Please design a guard for the root of a powered prosthetic thumb. It shields both sides of the knuckle drive and the motor leads from knocks, and keeps the glove out of them.

Take the thumb's pivot axis as datum, with "behind" meaning away from the tip, and "palm" and "back" the thumb's own sides.
- The guard sits on the carrier's flat back face, 23.5 mm behind the pivot and 12.6 mm wide. One M3 button-head screw, 0.5 mm to the back from the pivot, goes through it and holds the thumb as well.
- A 5 mm magnet lies in the same face, centred 6.5 mm toward the palm. A sensor reads its field, so keep the magnet uncovered and the field undisturbed.
- The moving drive is up to 14.8 mm wide and swings 90° about the pivot.
- The leads loop out 13 mm toward the back, 6 mm behind the pivot.

Loads are light. We build 500 a year.

A U of sheet does the job in one piece: the web lies under the screw head, and a leg stands on each side of the drive. I laser-cut it from 1.2 mm 5052-H32, which folds at an inside radius equal to its thickness. Aluminium also leaves the magnet's field alone.

The legs stand 15.4 mm apart, so the swinging drive has 0.3 mm on each side. They reach 0.5 mm past the pivot and up to 15.6 mm toward the back, which covers the loop of the leads. The web ends 3.2 mm toward the palm, short of the magnet's edge at 4 mm.

Folding and the screw alone don't secure that 0.3 mm. A fold that is 1° out moves the end of a leg, 23 mm from the bend, by 0.4 mm, and a turn of 1.1° about the single screw brings a leg's far edge, 15 mm away, onto the drive. So the legs are set over a block after folding, with their inner faces 7.7 ± 0.2 mm from the middle of the screw hole right up to their ends. That leaves the drive at least 0.1 mm on each side. At assembly, a 0.1 mm shim on each side keeps the legs that far off the drive while the web is glued to the carrier, clear of the magnet.

The web has a 3.2 mm hole for the M3 screw. Each leg has five 4.2 mm holes, and its corners are rounded so that they don't cut the glove. Rounded corners alone don't spare it, because the laser leaves the sheet's edges sharp. So they are all broken by 0.3 mm, round the holes too, before the sheet is folded.

The model, in build123d:

```python
"""Thumb guard: a U of sheet round the carrier's back, with five holes in each leg.
The origin is on the thumb's pivot axis, which is x; y points to the palm side, z to the tip."""

import math
from build123d import *

BLOCK_FOOT = -18
THUMB_TONGUE_Y = -0.5
CARRIER_BACK = -23.5
GUARD_T, GUARD_GAP, GUARD_HOLE_D = 1.2, 15.4, 4.2  # the legs are set to this gap over a block, after folding
GUARD_BREAK = 0.3  # chamfer on all edges of the sheet, which spares the glove
GUARD_SIDE = [(3.2, -20.5, 1.5), (1.2, -18.6, 1.5), (1.2, 0.5, 4), (-13.6, 0.5, 4), (-15.8, -14, 3), (-7, -21, 1.5)]
GUARD_HOLES = [(-2.2, -4.5), (-2.2, -10.8), (-2.2, -17.1), (-8.9, -4.5), (-8.9, -11.5)]


def outline(corners, plane=Plane.XY):
    """A face through corners (x, y) or (x, y, radius)."""
    if sum(a[0] * b[1] - b[0] * a[1] for a, b in zip(corners, corners[1:] + corners[:1])) < 0:
        corners = corners[::-1]
    points, bends = [Vector(c[0], c[1]) for c in corners], []
    for k, (p, corner) in enumerate(zip(points, corners)):
        a, b = (points[k - 1] - p).normalized(), (points[(k + 1) % len(points)] - p).normalized()
        r, half = corner[2] if len(corner) > 2 else 0, math.radians(a.get_angle(b)) / 2
        bends.append([p + a * r / math.tan(half), p + (a + b).normalized() * (r / math.sin(half) - r), p + b * r / math.tan(half)] if r else [p])
    edges = []
    for bend, after in zip(bends, bends[1:] + bends[:1]):
        if len(bend) > 1:
            edges.append(Edge.make_three_point_arc(*bend))
        if (after[0] - bend[-1]).length > 1e-6:
            edges.append(Edge.make_line(bend[-1], after[0]))
    return plane * Face(Wire(edges))


def rod(d, start, end, end_d=None):
    """A cylinder, or a cone, between two points."""
    way = Vector(end) - Vector(start)
    plane = Plane(Vector(start), z_dir=way)
    return Solid.make_cone(d / 2, end_d / 2, way.length, plane) if end_d else Solid.make_cylinder(d / 2, way.length, plane)


inner, outer, web = GUARD_GAP / 2, GUARD_GAP / 2 + GUARD_T, CARRIER_BACK - GUARD_T
channel = [(-outer, 2), (-outer, web, 2 * GUARD_T), (outer, web, 2 * GUARD_T), (outer, 2), (inner, 2), (inner, CARRIER_BACK, GUARD_T), (-inner, CARRIER_BACK, GUARD_T), (-inner, 2)]
with BuildPart() as guard:
    extrude(outline(channel, Plane.XZ), 20, both=True)
    extrude(outline([(GUARD_SIDE[0][0], web), *GUARD_SIDE, (GUARD_SIDE[-1][0], web)], Plane.YZ), 10, both=True, mode=Mode.INTERSECT)
    add([rod(GUARD_HOLE_D, (-10, *at), (10, *at)) for at in GUARD_HOLES], mode=Mode.SUBTRACT)
    add(rod(3.2, (0, THUMB_TONGUE_Y, -30), (0, THUMB_TONGUE_Y, BLOCK_FOOT)), mode=Mode.SUBTRACT)
    chamfer(guard.edges().filter_by(GeomType.CIRCLE), GUARD_BREAK)  # it runs on along the straight edges between the arcs

result = guard.part
```
